- A loose stop that lets a robot's turret make a full half turn each way before it is caught.
- Datum: the turret's axis, and the floor of a curved trough round it. The trough runs from radius 257 to 325 and is 36 deep.
- An 8 mm cover lies on the trough, with a slot from radius 274 to 308.
- The turret's tab spans radius 275 to 305, is 50 wide, and ends 49 above the floor. At contact its middle must stand about 9° from the dog's middle, on either side.
- An energy-absorbing block, 140 × 58 × 34, is bonded to each end. Its middle lies at ±26°, square to that radius.
- The dog slides ±11°, and up to 20° more in a crash, under 55 kN from the tab.
- Greased, enclosed. 300 a year.

This piece may be lost in a crash, but it must first pass 55 kN from tab to block. I mill it from a block of C45.

The body fills the trough with little play: 67 mm wide and 35.5 mm high, so it slides but cannot tip far under the cover. Its ends are flat and parallel to the radii at ±26°, 70 mm short of them, which is where the 140 mm blocks begin. That leaves a body about 122 mm long.

A horn rises through the slot to 76 mm and overlaps the tab by 27 mm. It is 30 mm wide, with 2 mm of air on each side in the slot. Its flanks are parallel to the 9° radii, so they meet the tab nearly flat. The horn is about 39 mm long at its root. The load acts 27 mm above that: 55,000 × 27 / (30 × 39² / 6) = 195 MPa, below the yield of C45.

CAD program (FreeCAD, mm):

```python
"""Stop dog."""

import FreeCAD as App
import Part
from FreeCAD import Vector
from math import acos, asin, atan2, cos, degrees, hypot, radians, sin


def polar(r, angle, centre=(0, 0)):
    return centre[0] + r * cos(radians(angle)), centre[1] + r * sin(radians(angle))


DOG_R = 291
DOG_BLOCK = (67, 26, 35.5)
DOG_HORN = (30, 9, 76)
CRASH_BLOCK = (140, 58, 34)
STOP_TAB = ((275, 305), 50, 234)  # the turret's tab: its radii, width and lower end, this last from the underside of the robot's base, 185 below the trough's floor


def tangents(rounds):
    """The straights of a belt that runs anticlockwise round (x, y, radius); a negative radius is hollow. Each is (start, end, angle of its outward normal)."""
    lines = []
    for (x0, y0, r0), (x1, y1, r1) in zip(rounds, rounds[1:] + rounds[:1]):
        a = degrees(atan2(y1 - y0, x1 - x0) - acos((r0 - r1) / hypot(x1 - x0, y1 - y0)))
        lines.append((polar(r0, a, (x0, y0)), polar(r1, a, (x1, y1)), a))
    return lines


def sector(r, width, half, beyond, corner):
    """A piece of a ring round the origin, toward +x; each end lies parallel to the radius at the half angle, so far beyond it."""
    inner, outer = r - width / 2, r + width / 2
    ends = [(d, half + degrees(asin((beyond - corner) / d))) for d in (outer - corner + 0.05, inner + corner + 0.05)]
    return [(0, 0, outer), *[(*polar(d, a), corner) for d, a in ends], (0, 0, -inner), *[(*polar(d, -a), corner) for d, a in ends[::-1]]]


def outline(rounds, z):
    """The face inside a belt."""
    lines, edges = tangents(rounds), []
    for (x, y, r), (_, start, a), (end, onward, b) in zip(rounds, lines[-1:] + lines[:-1], lines):
        turn = (b - a) % 360 if r > 0 else -((a - b) % 360)
        middle = polar(r, a + turn / 2, (x, y))
        edges.append(Part.Arc(Vector(*start, z), Vector(*middle, z), Vector(*end, z)).toShape())
        edges.append(Part.LineSegment(Vector(*end, z), Vector(*onward, z)).toShape())
    return Part.Face(Part.Wire(edges))


def prism(rounds, z0, z1):
    """Extrudes a belt from one height to another."""
    return outline(rounds, z0).extrude(Vector(0, 0, z1 - z0))


DOG, HORN = sector(DOG_R, *DOG_BLOCK[:2], -CRASH_BLOCK[0] / 2, 3), sector(DOG_R, *DOG_HORN[:2], -STOP_TAB[1] / 2 - 1, 3)  # the horn meets the tab flat

dog = prism(DOG, 0, DOG_BLOCK[2])
dog = dog.fuse(prism(HORN, DOG_BLOCK[2], DOG_HORN[2])).removeSplitter()

result = dog
Part.show(result)
```
